This is the moving half of a drone arm's folding joint, and it carries the arm's tube, 50 mm outside and 46 inside. Take the joint's face on the arm's axis as datum: the fixed half ends there in a ring 46.8 to 52.6 mm across, with a tongue 16 mm high and 6.5 mm in radius round a vertical 6 x 30 mm spring pin, 20 mm beside the axis. On that side, from 10 mm off the axis outward, the ring is cut back by 11.2 mm to leave room for a fork, and only the tongue's stem, 13 mm wide, crosses the gap. A locking nut, M60 x 2, takes hold over the first 9 mm, and its plain 60.6 mm mouth reaches to 15.5 mm, with a chamfer on to 16.2 mm, and must drag on a seal. The rotor lifts with 150 N at 457 mm, and the arm swings through 100 degrees. Three leads pass through the joint, and a 6 mm hose enters from below, through a rubber grommet made for a 12 mm hole. It lives in spray, and 6,000 are needed a year.

The joint sees 150 x 0.457 = 69 N m, and needs a true face, thread and bore on one axis. That calls for turning, here from 6061-T6 tube; the fork is then milled, and with it the face, which the fork overhangs by 6.5 mm, in the clamping that turned the thread. Last, the piece is anodised.

The tube sits in a 50.1 mm bore, 42 mm deep, where it is bonded. A cross hole of 5.2 mm, with seats above and below, takes a bolt as a second hold. Inside the 67 mm collar the bore is opened to 62 mm from 21 to 40 mm, which saves weight; the tube is held on both sides of that.

The slot for the tongue is 16.3 mm high, so it turns freely, and its floor stops the fold. The pin presses into 6 mm holes above and below the slot.

Behind the thread is a groove 3 mm wide and 57.4 mm across. A 2 mm O-ring is squeezed to 1.6 mm there, 20 %, and drags on the nut so that it does not shake loose. A pocket in the face lightens the piece and gives the leads room. The hose enters by a 12 mm hole in the lower flat.

CAD program (FreeCAD, mm):

```python
"""Arm knuckle."""

import math
import FreeCAD as App
import Part
from FreeCAD import Vector

HOSE_GROMMET = (12, 8, 16, 2)
FOLD_Y = 20
PIN_D = 6
PIN_L = 30
LOCK_D = 60
LOCK_THREAD = 10
TONGUE_R = 6.5
TONGUE_H = 16
FORK_PLAY = 0.3
COLLAR_X, COLLAR_END, COLLAR_D, COLLAR_FLAT, COLLAR_STEP = 17, 56, 67, 33, (59, 52)  # the last: across, and where it starts
SLEEVE_MOUTH = LOCK_D + 0.6
LOCK_SEAL, SEAL_GROOVE_W, SEAL_SQUEEZE = (57, 2), 3, 0.4  # the locking nut's plain mouth squeezes the ring fully until it is undone by 1.75 turns
FORK_D, KNUCKLE_BORE, SLOT_X = 57, 34, 8.45
KNUCKLE_RELIEF, KNUCKLE_POCKET = (21, 40, 62), (22.5, 9, 6.5)  # start, end, across; radius, flat side, corners
HOSE_X, HOSE_HOLE, BOLT_X, BOLT_HOLE, BOLT_SEAT = 31, HOSE_GROMMET[0], 47, 5.2, 31
TUBE_D, TUBE_WALL, TUBE_START = 50, 2, 14


def section(points):
    """The half section of a round piece, as (diameter, place along the axis)."""
    corners = [Vector(along, d / 2, 0) for d, along in points]
    return Part.Face(Part.makePolygon(corners + corners[:1]))


def drill(shape, holes):
    """Each hole is (low end, diameter, depth), along Z."""
    return shape.cut([Part.makeCylinder(d / 2, depth, at) for at, d, depth in holes])


SEAL_GROOVE_D, SEAL_GROOVE_END = SLEEVE_MOUTH - 2 * (LOCK_SEAL[1] - SEAL_SQUEEZE), LOCK_THREAD + SEAL_GROOVE_W
KNUCKLE_NOSE = [(FORK_D - 1, -TONGUE_R), (FORK_D, 0.5 - TONGUE_R), (FORK_D, 0), (LOCK_D, (LOCK_D - FORK_D) / 2)]
KNUCKLE_COLLAR = [(COLLAR_D - 4, COLLAR_X), (COLLAR_D, COLLAR_X + 2), (COLLAR_D, COLLAR_STEP[1] - 1), (COLLAR_D - 2, COLLAR_STEP[1]), COLLAR_STEP, (COLLAR_STEP[0], COLLAR_END - 1), (COLLAR_STEP[0] - 2, COLLAR_END)]
KNUCKLE_INSIDE = [(TUBE_D + 1.1, COLLAR_END), (TUBE_D + 0.1, COLLAR_END - 0.5), (TUBE_D + 0.1, TUBE_START), (TUBE_D - 2 * TUBE_WALL, TUBE_START), (KNUCKLE_BORE, LOCK_THREAD), (KNUCKLE_BORE, -TONGUE_R)]
KNUCKLE_SEATS = [(Vector(BOLT_X, 0, z), 13, COLLAR_FLAT - BOLT_SEAT) for z in (BOLT_SEAT, -COLLAR_FLAT)]  # room for an 8 mm socket
PIN_SEATS = [(Vector(0, FOLD_Y, z), 7, LOCK_D / 2 - PIN_L / 2) for z in (PIN_L / 2, -LOCK_D / 2)]
KNUCKLE_PIN_HOLE = (Vector(0, FOLD_Y, -PIN_L / 2), PIN_D, PIN_L)
KNUCKLE_HOLES = [(Vector(BOLT_X, 0, z), BOLT_HOLE, 9) for z in (BOLT_SEAT - 9, -BOLT_SEAT)] + [(Vector(HOSE_X, 0, -COLLAR_FLAT), HOSE_HOLE, 7)]


def knuckle_pocket():
    """It saves weight, and gives the leads room."""
    radius, flat, corner = KNUCKLE_POCKET
    # centre of the upper corner's arc, and where that arc meets the circle
    cy = flat - corner
    cz = math.sqrt((radius - corner) ** 2 - cy ** 2)
    ty, tz = (v * radius / (radius - corner) for v in (cy, cz))
    middle = math.atan2(cz, cy) / 2
    my, mz = cy + corner * math.cos(middle), cz + corner * math.sin(middle)
    outline = Part.Wire([
        Part.LineSegment(Vector(0, flat, -cz), Vector(0, flat, cz)).toShape(),
        Part.Arc(Vector(0, flat, cz), Vector(0, my, mz), Vector(0, ty, tz)).toShape(),
        Part.Arc(Vector(0, ty, tz), Vector(0, -radius, 0), Vector(0, ty, -tz)).toShape(),
        Part.Arc(Vector(0, ty, -tz), Vector(0, my, -mz), Vector(0, flat, -cz)).toShape(),
    ])
    return Part.Face(outline)


start, end, d = KNUCKLE_RELIEF
knuckle = section([*KNUCKLE_NOSE, (LOCK_D, LOCK_THREAD), (SEAL_GROOVE_D, LOCK_THREAD), (SEAL_GROOVE_D, SEAL_GROOVE_END), (LOCK_D, SEAL_GROOVE_END), (LOCK_D, COLLAR_X),
                   *KNUCKLE_COLLAR, *KNUCKLE_INSIDE]).revolve(Vector(0, 0, 0), Vector(1, 0, 0), 360)
knuckle = knuckle.cut(Part.makeCylinder(d / 2, end - start, Vector(start, 0, 0), Vector(1, 0, 0)))
# the face that meets the fixed half
knuckle = knuckle.cut(Part.makeBox(20, 60, 80, Vector(-20, FOLD_Y - TONGUE_R - 60, -40)))
# the slot for the tongue; its floor stops the fold
slot_h = TONGUE_H + FORK_PLAY
knuckle = knuckle.cut(Part.makeBox(20, 40, slot_h, Vector(SLOT_X - 20, 0, -slot_h / 2)))
knuckle = knuckle.cut(knuckle_pocket().extrude(Vector(TUBE_START, 0, 0)))
# a flat above and below
knuckle = knuckle.common(Part.makeBox(4 * COLLAR_END, 2 * COLLAR_D, 2 * COLLAR_FLAT, Vector(-2 * COLLAR_END, -COLLAR_D, -COLLAR_FLAT)))
knuckle = drill(knuckle, [*KNUCKLE_SEATS, *PIN_SEATS, KNUCKLE_PIN_HOLE, *KNUCKLE_HOLES])

result = knuckle.removeSplitter()
Part.show(result)
```
